Between the spinning blade rows at the outlet of a turbomolecular pump stand fixed rows of vanes. Each row comes in two halves, slid in sideways because the rotor is one piece. One pump has seven such rows, so 2,800 halves a year.

Heights are from the underside of the half's outer rim, which is clamped between spacer rings. The lower ring's inside radius is 58.7; the upper ring's lip closes round the rim at 61.5. Rotor blades, at 20°, run from radius 48 to 58. The row below ends at −1.7 and the row above starts at 2.3; keep at least 0.9 clear. The rotor's drum between them has a radius of 43.2; keep 0.8. The half must be lifted over the lower ring on its way in. No straight path may remain past the blade tips. High vacuum, up to 100 °C; gas forces are negligible.

With 2,800 a year and almost no load, sheet is the answer: 0.5 mm 5052, laser-cut flat, then all 36 vanes twisted in one stroke of a form die.

Each vane is cut free by 0.4 mm slits and hangs on a 1 mm web at either end. It turns 20° against the lean of the rotor blades. Its low edge drops 0.7 mm below the rim, which leaves 1 mm to the row below and lets the half pass over the ring. About 0.95 mm remains above.

The rim runs from 57.5 to 61.35 mm radius. It covers the gap at the blade tips and has 0.15 mm of play in the lip. The inner ring, 44 to 48 mm, ties the vane roots together and clears the drum by 0.8 mm. The rim and the inner ring stop 0.1 mm short of the dividing line, so that two halves don't jam.

The webs are the risk. Twisting so short a strip shears its surface by about 0.4, so I would try the die on sample sheet first.

The model, in FreeCAD:

```python
"""Outlet stator half."""

from math import cos, degrees, radians, sin, tan
import FreeCAD as App
import Part
from FreeCAD import Vector

ROOT_R, ANGLE, VANES = 48, 20, 72
NEST_R = 61.5
STATOR_R, STATOR_RIM_R = NEST_R - 0.15, 57.5  # the rim covers the tip gap, so that no molecule flies straight back
SHEET, SLIT, WEB_W, END_PLAY = 0.5, 0.4, 1, 0.1
VANE_DROP = 0.7  # below the rim: less than the axial gap, so that a half slides in over the spacer
INNER_RING_W = 4


def half_ring(inner, outer):
    ring = Part.makeCylinder(outer, SHEET).cut(Part.makeCylinder(inner, SHEET))
    return ring.common(Part.makeBox(2 * NEST_R, NEST_R, 3 * SHEET, Vector(-NEST_R, END_PLAY, -SHEET)))


def vane_outline():
    """A vane in the flat, with its webs on the x axis: the low edge from root to tip, then the high edge back."""
    step, root, tip = radians(360 / VANES), ROOT_R + SLIT, STATOR_RIM_R - SLIT - 0.05
    low = VANE_DROP / sin(radians(ANGLE))
    return [(root, low), (tip, low), *[(x, (low + SLIT) / cos(step) - x * tan(step)) for x in (tip, root)]]


def web_angles():
    root, low = vane_outline()[0]
    return [(k + 1) * 360 / VANES - degrees(low / root) for k in range(VANES // 2)]


TWIST = (Vector(0, 0, SHEET / 2), Vector(-1, 0, 0))


def make_stator_half():
    """Each vane is twisted on a web at either end, against the lean of the rotor's blades."""
    outline = vane_outline()
    points = [Vector(x, y, 0) for x, y in outline[::-1]]
    flat = Part.Face(Part.makePolygon(points + points[:1])).extrude(Vector(0, 0, SHEET))

    webs = []  # their twist is drawn as one half step
    web_l = SLIT + 0.1
    for x in ((ROOT_R + outline[0][0]) / 2, (STATOR_RIM_R + outline[1][0]) / 2):
        web = Part.makeBox(web_l, WEB_W, SHEET, Vector(x - web_l / 2, -WEB_W / 2, 0))
        webs.append(web.rotated(*TWIST, ANGLE / 2))
    vane = flat.rotated(*TWIST, ANGLE).multiFuse(webs)

    inner_ring = half_ring(ROOT_R - INNER_RING_W, ROOT_R)
    rim = half_ring(STATOR_RIM_R, STATOR_R)
    vanes = [vane.rotated(Vector(0, 0, 0), Vector(0, 0, 1), a) for a in web_angles()]
    return inner_ring.multiFuse([rim] + vanes)


result = make_stator_half()
Part.show(result)
```
